- Guards an aircraft's power board from metal and loose leads while batteries are lifted past it. 50 a year.
- Datum: centre of the board's underside; z up. The board is 54 × 76 × 1.6 mm, with screw holes at x = ±22.5, y = ±33.5 for 2.9 mm tapping screws.
- Two plugs, 8.1 × 15.6 mm and 24 tall, stand at (-7, -9) and (-19.5, -21.5). They are pulled by hand.
- Leads rise at (17, -16) and (17, 0), each a pair of 4 mm wires 8 apart; at (11, 25) and (-13, 25), one 4.6 mm wire each; and at (23.5, 23.5), two 2 mm wires 4.8 apart.
- A thin signal lead at (6, 35) leaves through the end.
- Fuses stand 5.4 mm above the board.
- Room: x from -30.5 to 30, y from -40.5 to 46, z up to 21.
- The board carries up to 88 A at 14.8 V and needs air.

Plugs, wires and fingers all need access, while the rest of the board must be covered. A printed PA12 box suits so many openings, does not conduct, and needs no tool at this volume.

It is 57 by 79 mm with 1 mm walls. Its two halves differ in height. Beside the plugs the roof is only 9 mm up, so more than 16 mm of each plug stands free to be gripped; under a 20 mm roof less than 6 would. The low roof still clears the fuses by 1 mm.

Each power lead or pair has its own opening in the roof, so it cannot wander over the copper. Three upright slots at each end of the high half let air through, and the signal lead leaves by one of them.

Cups at the corners stand on the board. The screws bear on their 1.5 mm floors and clamp cover and board together, so the cover needs no screws of its own. The cup at (-22.5, -33.5) is close to its plug: left round, its foot would clear the plug by only 0.1 mm, less than a print's tolerance, and an opening with the same 0.75 mm of room at the plug's ends as at its sides would leave 0.35 mm of the cup's 1 mm wall. So the plugs' openings have 0.4 mm of room at the ends and start at the board, and the one beside this cup cuts it flat at y = -29.7. That gives the plug 0.4 mm of room and the wall 0.7 mm.

The part in CadQuery (millimetres):

```python
"""Board cover. Stands on the board's corners. The leads pass through its roof, and air through its ends; its half at negative x is low, so that the plugs stand free"""

import cadquery as cq

BOARD = (54, 76, 1.6)
BOARD_R = 3
BOARD_COVER_H = 20
BOARD_COVER_LOW = 9
BOARD_HOLES = [(x, y) for x in (22.5, -22.5) for y in (-33.5, 33.5)]
XT60 = (8.1, 15.6, 24)
XT60_AT = [(-7, -9), (-19.5, -21.5)]
PACK_LEADS, ARMING_LEADS, FEED_LEAD, SENSE_LEAD = [(17, -16), (17, 0)], [(11, 25), (-13, 25)], (23.5, 23.5), (6, 35)  # soldered into the power board


def block(x0, x1, y0, y1, z0, z1):
    return cq.Workplane("XY").box(x1 - x0, y1 - y0, z1 - z0, centered=False).translate((x0, y0, z0))


def rounds(places, d, z0, z1):
    """A boss or a hole along the Z of each place."""
    return cq.Workplane("XY").workplane(offset=z0).pushPoints(places).circle(d / 2).extrude(z1 - z0)


def plate(width, length, radius, z0, height, at=(0, 0)):
    return cq.Workplane("XY", origin=(*at, z0)).rect(width, length).extrude(height).edges("|Z").fillet(radius)


(w, l, t), top, low = BOARD, BOARD_COVER_H, BOARD_COVER_LOW
cavity = plate(w + 1, l + 1, BOARD_R + 1, t, top - t - 1).cut(block(-w, 1, -l, l, low - 1, top))
cover = (
    plate(w + 3, l + 3, BOARD_R + 2, t, top - t)
    .cut(cavity)
    .union(rounds(BOARD_HOLES, 8.2, t, top))
    .cut(block(-w, 0, -l, l, low, top))
    .cut(rounds(BOARD_HOLES, 6.2, t + 1.5, top))
    .cut(rounds(BOARD_HOLES, 3.2, t, top))
)
for at, size in (*((at, (XT60[0] + 1.5, XT60[1] + 0.8)) for at in XT60_AT), *((at, (6.5, 14)) for at in PACK_LEADS), (FEED_LEAD, (5.5, 8))):
    cover = cover.cut(plate(*size, 1.5, t - 1, top, at))  # from the board up, so that a plug's opening also cuts the cup beside it flat
cover = cover.cut(rounds(ARMING_LEADS, 7.5, t + 2, top))
slots = (
    cq.Workplane("XZ")
    .pushPoints([(SENSE_LEAD[0] + 5 * i, 11) for i in range(3)])
    .slot2D(11, 3, 90)
    .extrude(l, both=True)
)

result = cover.cut(slots)
```
